The multipole connector on a riveting spindle has a cable entry at each end, tapped M32 × 1.5 in a flat boss 46 mm across. Each entry has to take a small round panel socket instead, with a thread M16 × 1.5, 8 mm long, and a flange of up to 20 mm. A thin lead comes off the back of the socket and turns away inside the connector. This adapter joins the two. It must keep out dust and splashes, stand the tightening of both threads, and be safe to touch. There are two on each spindle, so 800 a year.

Two threads one inside the other make this a turned part, and 800 a year suit bar work. Free-cutting brass takes both fine threads cleanly and does not rust in the entry.

The bar is milled to a hexagon of 40 mm across flats. Its corners just match the 46 mm boss, so the head covers the entry and gives a spanner a good hold. The head is 4.5 mm thick. Bare metal on metal would let splashes through, so the head is bedded on the boss in flange sealant.

Behind it are a 3 mm relief, so that the head can seat, and 7 mm of M32 thread. The M16 thread is 8 mm deep, the length of the socket's own. Behind that the bore widens to 24 mm and gives the lead room to turn. The pieces are tumbled, which takes the sharp edges off the hexagon.

CAD program (CadQuery, mm):

```python
"""Reducer."""

import math
import cadquery as cq

EDGE = 0.5
BOSS_THREAD = 32
REDUCER_HEX = 40
REDUCER_T = 4.5

HEIGHT = 10 + REDUCER_T

# Corners (diameter, height) of the turned outside and of the bore
outside = [
    (BOSS_THREAD - 2, 0),
    (BOSS_THREAD, 1),
    (BOSS_THREAD, 7),
    (BOSS_THREAD - 2.3, 7),
    (BOSS_THREAD - 2.3, 10),
    (REDUCER_HEX + 5.4, 10),
    (REDUCER_HEX + 6, 10.3),
    (REDUCER_HEX + 6, HEIGHT - 0.8),
    (REDUCER_HEX + 4.4, HEIGHT),
]
inside = [
    (24 + 2 * EDGE, 0),
    (24, EDGE),
    (24, HEIGHT - 8),
    (16.6, HEIGHT - 8),
    (16, HEIGHT - 7.7),
    (16, HEIGHT - 0.3),
    (16.6, HEIGHT),
]

hexagon = cq.Workplane("XY").polygon(6, REDUCER_HEX / math.cos(math.pi / 6)).extrude(HEIGHT)

result = (
    cq.Workplane("XZ")
    .polyline([(d / 2, z) for d, z in outside + inside[::-1]])
    .close()
    .revolve(360, (0, 0, 0), (0, 1, 0))
    .intersect(hexagon)
)
```
